The battery door on our robot has a front edge that a tyre hides, so no screwdriver gets there. I want a fixed part that holds that edge while two screws hold the rear.

Origin: the middle of the battery opening, on the tray's side wall, u rearwards. The door is a plate 4 thick and 94 high. Shut, its outer face is 8 off the wall and its front edge is at u = -70. It comes off by sliding about 8 rearwards, then outwards. The wall has M4 nuts at u = -77, 30 above and below the middle. The tyre's inner face is 40 off the wall, and 37 at full bump. Gasket and battery together push the door's edge outwards with about 100 N. Road spray and grit; 300 a year.

The door's edge only has to be trapped, so a flat strip is enough. It is 4 mm 5052, laser-cut and powder coated for the spray.

The strip is 21 wide and 94 high, as high as the door, so it bears along the whole edge. It stands on two 8 mm spacers over the wall's nuts, level with the door's outer face, and reaches back to u = -63. That covers 7 mm of the door, which the 8 mm slide frees. The spacers, 8 across, end at -73 and leave the door's edge 3 mm.

The 100 N acts about 10.5 from the screws: 1,050 N mm on a section of 85 x 4² / 6 = 227 mm³, or 5 MPa. The strip's outer face is 12 off the wall, so the tyre stays well clear. Corners are rounded to 5.

CAD program (CadQuery, mm):

```python
"""Door cleat. x is u, y runs up, and z runs outwards from the strip's inner face, which is 8 off the tray's wall."""

import cadquery as cq

DOOR_H = 94
DOOR_T = 4
CLEAT_FRONT, CLEAT_REAR = -84, -63  # a tyre hides the door's front edge, so that edge tucks under a cleat
CLEAT_SCREWS = [(-77, t * 30) for t in (-1, 1)]

cleat = (
    cq.Workplane("XY")
    .moveTo((CLEAT_FRONT + CLEAT_REAR) / 2, 0)
    .rect(CLEAT_REAR - CLEAT_FRONT, DOOR_H)
    .extrude(DOOR_T)
    .edges("|Z")
    .fillet(5)
    .faces(">Z")
    .workplane(origin=(0, 0, 0))
    .pushPoints(CLEAT_SCREWS)
    .hole(4.5)
)

result = cleat
```
